Design the frame, one a year, that braces a stage robot's tower and holds the servo of its script arm. From the tower's axis at the frame's underside, x forward: side plates stand at y = ±59, with 12.5 x 5.5 mm slots at x = 0, 2.5 mm up; end covers start at x = ±44.6 and lean inward by 4.7°. M3 holes, 5 mm up, lie in the covers at y = ±45, except rear −45, and in the sides at x = ±37, except rear at −59. The arm, with a hub 28 mm across, turns about a crosswise axis at x = −21, 29 mm up, between y = −20 and −23. The servo's ears seat at y = −3.5, its 40.4 x 20 mm body upright, centred 39.1 mm up, ear holes 49.5 x 10 mm apart. The script sweeps all behind x = −20 beyond y = −23. An 8 mm wide lug with a round end reaches 34 mm forward from the axis and must stop at 47° each way against 1.8 N m. Cables need 16 mm at x = 14, y = 22.

The frame must hold servo, stop and tower walls in one relation, so I print them as one PETG piece, on its floor. The top of the servo's window needs support, and so does the upper flank of the stop's gap, whose lower edge reaches 4 mm out over air.

The base is a 10 mm high L-section rim with insert blocks and locating tabs. Its rear corner on the script's side is cut away behind x = −10 and beyond y = −12. A ribbed bar holds the cable eye and a tie post.

The servo's wall is 30 mm wide, 8 thick and 70 high. The window is 41 x 20.6 mm, with a notch for the lead and four holes for heat-set inserts.

A second wall, 5 mm thick, stands square to the first and stiffens it. A V-shaped gap in its edge lets the lug swing, and its flanks lie parallel to the lug at 47°, so they meet over a face. At the upper flank, contact starts 26 mm from the axis: 1.8/0.026 = 69 N on about 11 mm², or some 6 MPa. The lower flank runs on into the rim and starts at 22 mm: 1.8/0.022 = 82 N on about 23 mm², or some 4 MPa.

The model, in build123d:

```python
"""Arm frame. One wall carries the servo; the arm's lug swings in a gap of the other, whose ends stop it."""

import math
from build123d import *

UP = (Align.CENTER, Align.CENTER, Align.MIN)
DOWN = (Align.CENTER, Align.CENTER, Align.MAX)
BOTH = (-1, 1)
ARM_RANGE = (-45, 45)
INSERT_D = 4
INSERT_HOLE = 5.8
TIE_R = 9
CORNERS = [(1, 1), (1, -1), (-1, 1), (-1, -1)]
DECK_TOP = 104
SERVO_L = 40.4
SERVO_W = 20
SERVO_AXIS = 10.1
SERVO_MID = SERVO_AXIS - SERVO_L / 2
SERVO_HOLES = [(SERVO_MID + x * 49.5 / 2, y * 5) for x, y in CORNERS]
SERVO_WINDOW = (SERVO_L + 0.6, SERVO_W + 0.6)
HORN_FACE = 16.5
SIDE_H, SIDE_FOOT, SIDE_TOP, SIDE_T, TOWER_W = 572, 138, 44, 3, 124
INSIDE = TOWER_W / 2 - SIDE_T
TAPER = (SIDE_FOOT - SIDE_TOP) / 2 / SIDE_H
LEAN = math.atan(TAPER)
COVER_SCREW_Y = 45
UPPER_COVER_T = 2
NOTCH_Y = -12
NOTCH_X = -10
LOW, MID, WAIST, NECK = 160, 272, 377, 518  # bulkhead levels
FRAME_H, FRAME_WALL, FRAME_FLOOR, FRAME_RIM, FRAME_BLOCK, FRAME_EDGE = 10, 2, 2, 7, (13, 20), 9
TAB = (12, 2.6, 5)
LOOM_EYE, LOOM = 16, {LOW: (0, 0), MID: (0, 0), WAIST: (14, 22), NECK: (0, 22)}
LOOM_BAR = 24
TIE_POST = (10, 14)
TIE_OFF = 2.5
ARM_X, ARM_Y, ARM_Z = -21, -20, 406
ARM_T = 3
SERVO_WALL = (30, 8, 70)
LUG_L, LUG_W, STOP_WALL, ARM_STOP = 34, 8, 5, ARM_RANGE[1] + 2  # the arm's lug meets the frame 2 degrees past its range


def half_length(z):
    """Half the side plate's length at a height over the floor."""
    return SIDE_FOOT / 2 - (z - DECK_TOP) * TAPER


def frame_screw_x(level):
    return round(half_length(level + FRAME_H / 2) - FRAME_EDGE)


def turned(x, y, angle):
    c, s = math.cos(math.radians(angle)), math.sin(math.radians(angle))
    return x * c - y * s, x * s + y * c


def aim(point, direction):
    """A place at a point, with its z along a direction."""
    return Plane(origin=point, z_dir=direction).location


def outline(points):
    """A face inside a polygon, always looking up."""
    area = sum(a[0] * b[1] - b[0] * a[1] for a, b in zip(points, [*points[1:], points[0]]))
    return Face(Wire.make_polygon(points if area > 0 else points[::-1]))


def mirrored(half):
    return outline([*half, *[(-x, y) for x, y in half[::-1]]])


def frame_inserts(level):
    """Where a bulkhead's inserts sit, in its own coordinates: for the covers, then for the side plates."""
    inset = UPPER_COVER_T if level >= WAIST else 0
    x, z = half_length(level + FRAME_H / 2) - inset * math.cos(LEAN), FRAME_H / 2 - inset * math.sin(LEAN)
    covers = [aim((a * x, b * COVER_SCREW_Y, z), (a * math.cos(LEAN), 0, math.sin(LEAN))) for a, b in CORNERS if (level, a, b) != (WAIST, -1, -1)]
    sides = [aim((a * frame_screw_x(level), b * INSIDE, FRAME_H / 2), (0, b, 0)) for a, b in CORNERS if b > 0 or (level, a) == (WAIST, 1)]
    return covers + sides


def bulkhead(level):
    """An L-section frame with screw blocks in its corners, tabs for the side plates, and a ribbed bar with the loom's eye."""
    inset = UPPER_COVER_T / math.cos(LEAN) if level >= WAIST else 0
    foot, top = half_length(level) - inset, half_length(level + FRAME_H) - inset
    bar = [(top / 2, 0) if level == WAIST else (0, 0), (top, 0)]
    with BuildPart() as frame:
        with BuildSketch(Plane.XZ):
            add(mirrored([(foot, 0), (top, FRAME_H)]))
        extrude(amount=INSIDE, both=True)
        if level == WAIST:
            with Locations((NOTCH_X, NOTCH_Y)):
                Box(TOWER_W, TOWER_W, FRAME_H, align=(Align.MAX, Align.MAX, Align.MIN), mode=Mode.SUBTRACT)
        for floor, rim in ((FRAME_FLOOR, FRAME_WALL), (0, FRAME_RIM)):
            with BuildSketch(Plane.XY.offset(floor)):
                Rectangle(2 * (top - rim), 2 * (INSIDE - rim))
                with GridLocations(2 * top, 2 * INSIDE, 2, 2):
                    RectangleRounded(2 * FRAME_BLOCK[0], 2 * FRAME_BLOCK[1], 3, mode=Mode.SUBTRACT)
                if level == WAIST:
                    with Locations((NOTCH_X + FRAME_RIM, ARM_Y + HORN_FACE + SERVO_WALL[1])):
                        Rectangle(TOWER_W, TOWER_W, align=Align.MAX, mode=Mode.SUBTRACT)
                if not floor:
                    with Locations(LOOM[level]):
                        SlotCenterPoint(*bar, LOOM_BAR, mode=Mode.SUBTRACT)
                        Circle(LOOM_EYE / 2)
            extrude(amount=FRAME_H, mode=Mode.SUBTRACT)
        with BuildSketch():
            with Locations(LOOM[level]):
                SlotCenterPoint(*bar, LOOM_BAR)
                SlotCenterPoint(*bar, LOOM_BAR - 2 * FRAME_WALL, mode=Mode.SUBTRACT)
            Rectangle(2 * top - FRAME_WALL, TOWER_W, mode=Mode.INTERSECT)
        extrude(amount=FRAME_H)
        if level > LOW:  # a post, to which the loom is tied
            with BuildSketch(Plane.XY.shift_origin((*LOOM[level], 0))):
                with Locations((0, TIE_OFF)):
                    Circle(TIE_R)
                Rectangle(TIE_POST[0], LOOM_BAR, align=(Align.CENTER, Align.MIN), mode=Mode.INTERSECT)
                Circle(LOOM_EYE / 2, mode=Mode.SUBTRACT)
            extrude(amount=TIE_POST[1])
        for s in BOTH if level < NECK else (1,):
            with Locations((0, s * INSIDE, 0)):
                Box(TAB[0], 2 * TAB[1], TAB[2], align=UP)
            chamfer(frame.faces().sort_by(Axis.Y)[-1 if s > 0 else 0].edges(), 0.8)
        with Locations(*frame_inserts(level)):
            Cylinder(INSERT_D / 2, INSERT_HOLE, align=DOWN, mode=Mode.SUBTRACT)
    return frame.part


frame = bulkhead(WAIST)
apex, flank = -LUG_W / 2 / math.sin(math.radians(ARM_STOP)), turned(LUG_L + LUG_W, 0, ARM_STOP)
with BuildPart() as part:
    add(frame)
    with Locations((ARM_X, ARM_Y + HORN_FACE, 0)):
        Box(*SERVO_WALL, align=(Align.CENTER, Align.MIN, Align.MIN))
    with Locations((ARM_X + SERVO_WALL[0] / 2, ARM_Y - ARM_T, 0)):
        Box(STOP_WALL, ARM_T + HORN_FACE + SERVO_WALL[1], SERVO_WALL[2], align=Align.MIN)
    with BuildSketch(Plane(origin=(ARM_X + apex, ARM_Y + 1, ARM_Z - WAIST), x_dir=(1, 0, 0), z_dir=(0, -1, 0))):
        add(outline([(0, 0), flank, (flank[0], -flank[1])]))
    extrude(amount=ARM_T + 2, mode=Mode.SUBTRACT)
    with BuildSketch(Plane(origin=(ARM_X, ARM_Y + HORN_FACE, ARM_Z - WAIST), x_dir=(0, 0, -1), z_dir=(0, -1, 0))):  # standard servo
        with Locations((SERVO_MID, 0)):
            Rectangle(*SERVO_WINDOW)
        with Locations((SERVO_AXIS, 0)):
            Circle(2.5)  # its lead passes here
        with Locations(*SERVO_HOLES):
            Circle(INSERT_D / 2)
    extrude(amount=-SERVO_WALL[1], mode=Mode.SUBTRACT)

result = part.part
```
